The deck of a slope mower is raised by two cross shafts that a hand lever turns through 90°. Each shaft end runs in a short steel tube welded to the frame. A bearing is wanted between shaft and tube.

- Tube: 16 mm bore, 22.2 mm outside, 24 mm long.
- Shaft: 12.6 mm, hardened, thinly painted.
- A steel collar of 20.6 mm diameter turns with the shaft, 2.2 mm from the tube's inboard end. It must not rub on the tube when the deck pushes sideways with 200 N on a slope.
- Radial load up to 1.2 kN at the worst of the four places.
- No greasing, in rain and grass juice.
- The bearing must stay in the tube when the shaft is drawn out.
- 400 a year.

Slow hand movement, no grease and constant wet suit a plain plastic bush. Acetal takes up little water and slides on steel dry. Pressure is 1,200 / (12.6 × 24) = 4 MPa, low for a bush that moves a few times a day. It is turned from rod, which needs no mould.

The body is 16.08 mm across for a 16 mm bore. That 0.08 mm of interference holds it when the shaft is pulled. The bore is 12.85 mm, 0.25 mm over the shaft, which leaves room for paint and for the bush closing in as it is pressed home. The wall is 1.6 mm.

A flange 20 mm across and 1.5 mm thick sits on the tube's inboard end. It fills most of the 2.2 mm gap, so the collar meets plastic after 0.7 mm and never reaches the tube. A 0.5 mm chamfer at the other end starts the bush in its bore.

The model, in FreeCAD:

```python
"""Shaft bush."""

import FreeCAD as App
import Part
from FreeCAD import Vector

SHAFT_TUBE_BORE = 16
SHAFT_TUBE_L = 24
BUSH_FLANGE, BUSH_FLANGE_D, BUSH_BORE = 1.5, 20, 12.85


def turned(profile):
    """A round piece from its half section, corners (radius, z)."""
    points = [Vector(x, 0, z) for x, z in profile]
    face = Part.Face(Part.makePolygon(points + points[:1]))
    return face.revolve(Vector(0, 0, 0), Vector(0, 0, 1), 360)


r, bore, end = SHAFT_TUBE_BORE / 2 + 0.04, BUSH_BORE / 2, SHAFT_TUBE_L

result = turned([(bore, -BUSH_FLANGE), (BUSH_FLANGE_D / 2, -BUSH_FLANGE), (BUSH_FLANGE_D / 2, 0), (r, 0), (r, end - 0.5), (r - 0.5, end), (bore, end)])
Part.show(result)
```
